At power-up the drive of a linear motor must know where the magnets stand. This part carries three magnetic sensors, and the joints of three thermistors, under the coils.

Datum: midway between the two middle teeth, on the coils' lower insulation; y towards the cable end.

- Teeth, 8 × 8 mm, at y = 12.5, 32.5 and 52.5 pass through it; another ends at y = −8.5.
- Coils are 17.4 mm wide. Sensors stand in the gaps beside them at y = 22.5, 42.5 and 62.5.
- Seven signal wires come down at y = 0, from x = −0.7 at 1.4 mm pitch.
- Thermistor leads, 0.4 mm thick, at x = −1.7 and −3.1, y = −2.8, 2.8 and 62.2.
- The resin face towards the magnets is 2.65 mm below; the resin ends at y = 67.5.
- Resin must flow past the teeth.
- 5 V, 30 mA. 2,000 a year.

The sensors need fixed places over the magnets and little height, so they go on a thin FR4 board. At 0.8 mm it leaves 1.85 mm of resin below, or 1.35 mm under wires clipped 0.5 mm long.

It is as wide as the coils, 17.4 mm, and runs from y = −4.5 to 65. That clears the tooth at −8.5 and carries the last sensor.

Three windows let the teeth through. Each is 11.7 × 9.85 mm, which opens 1.85 mm for resin on three sides of the tooth. The fourth side touches the tooth and sets the board's place along the travel, so the sensors stay in step with the coils. Rims of 2.85 mm remain beside the windows.

Thirteen holes of 0.6 mm take seven signal wires and six thermistor leads.

The part in build123d (millimetres):

```python
"""Hall board, its upper face towards the coils.

y starts at the resin's end away from the cable, and z at the board's underside: the brief's datum is at y = 64.5, z = 0.8.
"""

from build123d import *

POLE_PITCH = 15
TOOTH_PITCH = POLE_PITCH * 4 / 3  # three teeth span four poles
FIRST_TOOTH = 12
CORE_PITCH = 3 * TOOTH_PITCH + POLE_PITCH / 3  # the second core lies 60 electrical degrees on
CORE_YS = [FIRST_TOOTH + TOOTH_PITCH + i * CORE_PITCH for i in range(2)]
TOOTH_YS = [y + i * TOOTH_PITCH for y in CORE_YS for i in (-1, 0, 1)]
STACK = 8
TOOTH_W = 8
PAPER = 0.25  # slot insulation
TOOTH_PLAY = 0.2
BORE_W, BORE_L = STACK + 2 * TOOTH_PLAY, TOOTH_W + 2 * TOOTH_PLAY
EYE_W = BORE_W + 2 * PAPER
EYE_L = BORE_L + 2 * PAPER
BUILD = 4.25  # the layers take 4, and the rest is for their bow
COIL_W = EYE_W + 2 * BUILD
COIL_L = EYE_L + 2 * BUILD
HALL_FROM, HALL_TO, HALL_T, WINDOW_R = 60, 129.5, 0.8, 0.5
WINDOW_GAP = 1.85  # resin runs past three sides of a tooth; the fourth locates the board along the travel
SIGNAL_PITCH, SIGNAL_Y = 1.4, sum(CORE_YS) / 2  # the signal wires come down between the cores
HALL_HOLE = 0.6
SIGNAL_PADS = [((i - 0.5) * SIGNAL_PITCH, SIGNAL_Y) for i in range(7)]  # thermistors, 0 V, 5 V, three Hall signals
PTC_T = 2
PTC_X = -2.4
PTC_REACH = (COIL_L + PTC_T) / 2
PTC_SIDES = {2: 1, 3: -1, 5: 1}  # the coil, and its free face along y
PTC_YS = [TOOTH_YS[coil] + side * PTC_REACH for coil, side in PTC_SIDES.items()]
PTC_PADS = [(PTC_X + side * SIGNAL_PITCH / 2, y) for y in PTC_YS for side in (1, -1)]

with BuildPart() as board:
    with BuildSketch():
        with Locations((0, (HALL_FROM + HALL_TO) / 2)):
            Rectangle(COIL_W, HALL_TO - HALL_FROM)
        with Locations(*[(0, y + WINDOW_GAP / 2) for y in TOOTH_YS[3:]]):
            RectangleRounded(STACK + 2 * WINDOW_GAP, TOOTH_W + WINDOW_GAP, WINDOW_R, mode=Mode.SUBTRACT)
        with Locations(*SIGNAL_PADS, *PTC_PADS):
            Circle(HALL_HOLE / 2, mode=Mode.SUBTRACT)
    extrude(amount=HALL_T)

result = board.part
```
